Behind a window in a robot's sloping plastic cover we need a mount for three controls. A blow on the stop button, 200 N square to the slope, must go into the deck and not into the cover.

Datum is the window's centre on the outer skin. The window is 66 x 31 mm, the wall 4 mm, and the slope rises inward at 48.4 degrees. The deck's top lies 46.2 mm below datum. It takes M5 screws from below, 28 mm to each side, at 9.2 and 39.2 mm inward.

The controls:
- Rocker switch: 20 mm hole, 23 mm bezel, key 1.8 mm wide that reaches 10.65 mm from its centre.
- Stop button: 16 mm thread, 24 mm head, key 1.5 mm wide that reaches 9.5 mm.
- Lamp: 6 mm thread, 8 mm bezel.

The cover must lift off without touching any wire. Ten a year.

A foot, an upright and a sloping face, folded from one 3 mm 5052 sheet, put the controls in the window and the load in the deck. The face stands 2 mm behind the cover's wall, so the two never touch. It is 80 x 40.5 mm, larger than the window on every side.

Switch and stop button sit 36 mm apart, which leaves 3 mm between the button's head and the window's end. The lamp goes between them, 8 mm lower. Notches in the two large holes take the keys, so the switch can't turn and the stop button can be twisted free.

The line of the blow passes 42 mm from the heel: 8.3 N m over a section of 120 mm³, about 70 MPa. That line meets the deck 63 mm inward of the heel. The foot is 65 mm long to reach it; a shorter foot would tend to tip and pull on its outer screws.

The part in CadQuery (millimetres):

```python
"""Switch panel. Foot, upright and sloping face; origin at the heel, with y inward."""

import math
import cadquery as cq

THICK = 3
WALL = 4  # the mean of the cover's formed wall, which thins to about 2.3 in places
NOSE_TOP = 183
FACET_Z = 147
CORNER_RUN = 32
WINDOW_AT = (62, 27)  # along the left facet and up it
PANEL_L, PANEL_UP, PANEL_DOWN = 80, 17.5, 23  # its face, from the middle of the window
PANEL_GAP = 2
PANEL_SLOPE = math.degrees(math.atan2(NOSE_TOP - FACET_Z, CORNER_RUN))
PANEL_FOOT_L = 65  # reaches to where the line of a blow meets the deck
PANEL_BOLTS = [(end * 28, inward) for inward in (20, 50) for end in (-1, 1)]
BUTTON_PITCH = 36
SWITCH_HOLE, STOP_HOLE, LAMP_HOLE = 20, 16.2, 6.2
SWITCH_KEY_W, SWITCH_KEY_H = 2.2, 0.9  # notch that keeps the switch from turning
STOP_KEY_W, STOP_KEY_H = 1.7, 1.7  # notch that holds the stop button against its twist release
LAMP_DROP = 8
FLOOR_Z = 32
FLOOR_TOP = FLOOR_Z + THICK
FRAME_H = 83
DECK_Z = FLOOR_TOP + FRAME_H
DECK_FACE = DECK_Z + THICK
CLINCH = {3: (4.2, 6.3, 1.5), 4: (5.4, 7.9, 2), 5: (6.4, 8.7, 2)}  # shank, body and height of the clinch nuts
SHEET_CORNER = 4


def polar(radius, degrees):
    return radius * math.cos(math.radians(degrees)), radius * math.sin(math.radians(degrees))


def edge_at(y, z):
    """The bend edge through this point of the section."""
    return cq.selectors.NearestToPointSelector((0, y, z))


PANEL_HOLES = [(-BUTTON_PITCH / 2, 0, SWITCH_HOLE), (BUTTON_PITCH / 2, 0, STOP_HOLE), (0, -LAMP_DROP, LAMP_HOLE)]
cos, sin = polar(1, PANEL_SLOPE)
PANEL_KNEE_Z = FACET_Z + (WINDOW_AT[1] - PANEL_DOWN) * sin - (WALL + PANEL_GAP) * cos
PANEL_RISE = PANEL_KNEE_Z - DECK_FACE

run, rise = polar(PANEL_DOWN + PANEL_UP, PANEL_SLOPE)
top = (run, PANEL_RISE + rise)
knee, heel = (0, PANEL_RISE), (0, 0)
inner_knee = (THICK, PANEL_RISE - THICK * cos / (1 + sin))
inner_heel = (THICK, THICK)

# The bent sheet
panel = (
    cq.Workplane("YZ")
    .polyline([
        top, knee, heel, (PANEL_FOOT_L, 0),
        (PANEL_FOOT_L, THICK), inner_heel, inner_knee, (top[0] + THICK * sin, top[1] - THICK * cos),
    ])
    .close()
    .extrude(PANEL_L / 2, both=True)
)
panel = panel.edges(edge_at(*inner_knee) + edge_at(*inner_heel)).fillet(THICK)
panel = panel.edges(edge_at(*knee) + edge_at(*heel)).fillet(2 * THICK)
panel = panel.faces(">Y or >Z").edges("not |X").fillet(SHEET_CORNER)

# Openings in the sloping face
face = cq.Plane(
    origin=(0, PANEL_DOWN * cos, PANEL_RISE + PANEL_DOWN * sin),
    xDir=(1, 0, 0),
    normal=(0, -sin, cos),
)
for x, y, d in PANEL_HOLES:
    panel = panel.cut(cq.Workplane(face).center(x, y).circle(d / 2).extrude(-THICK))
for (x, y, d), width, depth in zip(PANEL_HOLES, (SWITCH_KEY_W, STOP_KEY_W), (SWITCH_KEY_H, STOP_KEY_H)):
    reach = d / 2 + depth
    panel = panel.cut(cq.Workplane(face).center(x, y - reach / 2).rect(width, reach).extrude(-THICK))

# Clinch nut holes in the foot
panel = panel.cut(cq.Workplane("XY").pushPoints(PANEL_BOLTS).circle(CLINCH[5][0] / 2).extrude(THICK))

result = panel
```
